Design the tyre for the driven front wheel of a school tricycle. It must never need inflating. Datum: the wheel's axis and middle plane.

- Rim: a channel whose walls start together at 124 mm radius. They stand 23 mm apart at 129 mm and 30 mm apart at the lips, at 143 mm radius. The corners are rounded to about 4 mm, and the lips are 1.2 mm thick.
- Outside radius between 168 and 187 mm: less brings the pedals too near the floor, more brings the tyre too near the fork.
- Fork legs stand 53 mm either side of the middle plane.
- The tyre drives and brakes the tricycle with up to 26.5 N m and must not creep on the rim or roll off.
- It runs on asphalt and paving, and stays outdoors.
- 10,000 a year.

Solid rubber can't go flat. I use black natural rubber, compression moulded and parted on the middle plane, so the section is symmetrical and free of deep undercuts.

The outside radius is 178 mm, near the middle of the allowed band. The width is 33 mm: the rubber is over 50 mm deep, so it has to be slim to cure through. That width also just covers the rim's lips.

The foot follows the channel but is moulded 1 mm smaller in radius and 0.5 mm wider on each side, so it sits stretched and squeezed, and is cemented as well against creep. Its inner radius is 125.5 mm. To pass the lip at 143 mm it stretches by 14 percent, which this rubber takes. The channel's flanks keep it from rolling off.

The tread's shoulders are rounded to 10 mm, so the wheel can lean in a turn without riding on an edge.

CAD program (CadQuery, mm):

```python
"""Front tyre."""

import cadquery as cq

FRONT_R, FRONT_SHOULDER = 178, 10
FRONT_W = 33  # slim enough for the solid rubber to cure through
FRONT_DISC = [(11.2, 30), (20, 30), (25, 25), (47, 24), (53, 21.5), (87, 19), (93, 16.5), (111, 13), (116, 0), (124, 0), (129, 11.5), (143, 15)]
DISC_RADIUS = 4
TYRE_GRIP = (-1, 0.5)  # a tyre's foot is moulded smaller in radius, and wider each side, than its rim


def past_lip(profile, distance):
    knee, lip = (cq.Vector(p) for p in profile[-2:])
    return lip + (lip - knee).normalized() * distance


profile = FRONT_DISC
radius = FRONT_R
width = FRONT_W
shoulder = FRONT_SHOULDER

root, knee, heel = (cq.Vector(p) + cq.Vector(TYRE_GRIP) for p in (*profile[-3:-1], past_lip(profile, 1)))
foot = (root + knee) * 0.5
side = [(radius, width / 2), (heel.x + 4, width / 2), (heel.x, heel.y), (knee.x, knee.y), (foot.x, foot.y)]
other_side = [(x, -y) for x, y in reversed(side)]

result = (
    cq.Workplane("XZ")
    .polyline([*side, *other_side])
    .close()
    .revolve(360, (0, 0, 0), (0, 1, 0))
    # knees
    .edges(cq.selectors.RadiusNthSelector(1))
    .fillet(DISC_RADIUS)
    # corners beside the heels
    .edges(cq.selectors.RadiusNthSelector(-2))
    .fillet(DISC_RADIUS)
    # outer shoulders
    .edges(cq.selectors.RadiusNthSelector(-1))
    .fillet(shoulder)
)
```
